Job: keep a leg from dropping out of its swivel. In a walking exoskeleton, the thigh hangs on an 18 mm steel stub that turns in a bush of 20 mm outside diameter. The stub's end stands 0.2 mm above the floor of a round recess, 24 mm across and 8.6 mm deep, and has an M6 thread in it. Your piece is screwed to that end and rests on the recess floor.

A hinged part swings across the recess's mouth, so neither you nor the screw may reach it. Thigh and patient's leg together pull down with about 250 N when lifted; allow 500 for jolts. The stub turns up to 35° when the patient gets in. Dry indoor use; 200 a year.

The washer has to overlap the 20 mm bush bore, yet turn freely in a 24 mm recess. An outside diameter of 23.5 mm leaves 0.25 mm all round and an annulus of 120 mm² outside the bush. Under 500 N that bears at about 4 MPa, so aluminium is enough, and I turn it from 7075 bar.

A countersunk M6 screw keeps the head out of the hinge's way. Its cone needs 3.4 mm of depth, so the washer is 4 mm thick and a short straight land is left under the cone. Its top lies 4.2 mm above the recess floor, with 4.4 mm free above it. The cone also centres the washer on the stub. Anodising gives the rubbing face a hard skin.

CAD program (FreeCAD, mm):

```python
"""Stub washer."""

import FreeCAD as App
import Part
from FreeCAD import Vector

# (radius, height)
STUB_WASHER = [(3.3, 0), (11.75, 0), (11.75, 4), (6.72, 4), (3.3, 0.58)]

points = [Vector(r, 0, z) for r, z in STUB_WASHER]
profile = Part.Face(Part.makePolygon(points + points[:1]))

result = profile.revolve(Vector(0, 0, 0), Vector(0, 0, 1), 360)
Part.show(result)
```
